- Lid of the box on a robot's base where the motor cable from the cabinet plugs in.
- Box: 190 × 300 mm outside, corners of 12 mm radius. Six M6 threads at ±84 mm across and at −139, 0 and +139 mm along, from the box's centre. A 1.5 mm rubber gasket lies between.
- Socket: centred across, 64 mm below the box's centre. Its body needs an opening of at least 34 × 110 mm under a 43 × 140 mm flange, which has four M4 screws at ±16 and ±65 mm.
- The socket is fitted from outside, without loose nuts: one dropped in the box could short the contacts.
- Loads: the push and pull of a heavy 36-pin plug, and a hanging cable.
- The socket carries 400 V motor power, up to 28 A a core. The box is of aluminium, and earthed.
- Splashes and oil mist, 10 to 55 °C.
- 800 a year.

Without nuts, the socket's screws need threads in the sheet. Four millimetres of hot-rolled, pickled S235 gives M4 a thread as long as its diameter. It also keeps the lid stiff between screws up to 168 mm apart, so that the gasket stays pressed, and under the plug's push.

The lid is a flat laser-cut plate with the box's own outline. Its opening is 36 × 113 mm. That clears the socket's body by 1 mm or more on each side, and the flange still covers it by 3.5 mm at the sides and 13.5 mm at the ends.

Six 6.6 mm holes match the box. There are no bends: the box's rim already carries the edge, and a folded lip would only hinder the gasket. It is powder-coated, with the threads masked.

The lid carries a 400 V socket, but rubber and paint part it from the earthed box, and only the socket's small screws might earth it. So it has an M6 × 16 weld stud on its inner face, 55 mm to one side of the box's centre and 40 mm above it, masked from the powder, for a 4 mm² earth lead to the box. A locking nut holds the lead on the stud. It is tightened on the bench, before the lid comes to the box, so that it can't drop in. The box's designer is asked for a bare M6 earth thread in the box's floor for the lead's other end, as each earth lead should have a screw of its own.

The part in FreeCAD (millimetres):

```python
"""Motor box lid."""

import FreeCAD as App
import Part
from FreeCAD import Vector


def grid(place, xs, ys=(0,)):
    return [place + Vector(x, y, 0) for x in xs for y in ys]


CLEAR = {3: 3.4, 4: 4.5, 5: 5.5, 6: 6.6, 8: 9, 10: 11, 12: 13.5, 16: 17.5, 20: 22, 24: 25}
BOX_W = 190
BOX_H = 300
LID_T = 4
BOX_ENTRY = Vector(0, -64, 0)
LID_SCREWS = grid(Vector(0, 0, LID_T), (-84, 84), (-139, 0, 139))
POWER_SOCKET, POWER_SOCKET_HOLES = BOX_ENTRY, grid(Vector(0, 0, LID_T), (-16, 16), (-65, 65))  # size 24B bulkhead housing


def drilled(places, d, depth):
    return [Part.makeCylinder(d / 2, depth + 0.5, p - Vector(0, 0, depth)) for p in places]


def tapped(places, m, length):
    return drilled(places, m, length)


def passing(places, m, wall):
    return drilled(places, CLEAR[m], wall + 1)


def slab(w, h, r, z0, z1):
    """A block with round corners from z0 to z1."""
    block = Part.makeBox(w, h, z1 - z0, Vector(-w / 2, -h / 2, z0))
    corners = [e for e in block.Edges if e.BoundBox.ZLength > (z1 - z0) / 2]
    return block.makeFillet(r, corners)


POWER_LID_TAPS = tapped([POWER_SOCKET + p for p in POWER_SOCKET_HOLES], 4, LID_T + 2)
thickness = LID_T
opening = slab(36, 113, 3, -1, 5).translated(POWER_SOCKET)
taps = POWER_LID_TAPS
EARTH_STUD, EARTH_STUD_LENGTH = Vector(55, 40, 0), 16  # M6 weld stud on the inner face, for the earth lead to the box; kept free of powder

part = slab(BOX_W, BOX_H, 12, 0, thickness)

# The stud's foot is drawn 1 into the plate, so that the two are one solid
stud_tip = Part.makeCone(2.6, 3, 0.4, EARTH_STUD - Vector(0, 0, EARTH_STUD_LENGTH))
stud_shank = Part.makeCylinder(3, EARTH_STUD_LENGTH - 0.4 + 1, EARTH_STUD + Vector(0, 0, 0.4 - EARTH_STUD_LENGTH))
part = part.fuse(stud_shank.fuse(stud_tip)).removeSplitter()

part = part.cut(opening)
part = part.cut(Part.makeCompound([*passing(LID_SCREWS, 6, LID_T), *taps]))

result = part
Part.show(result)
```
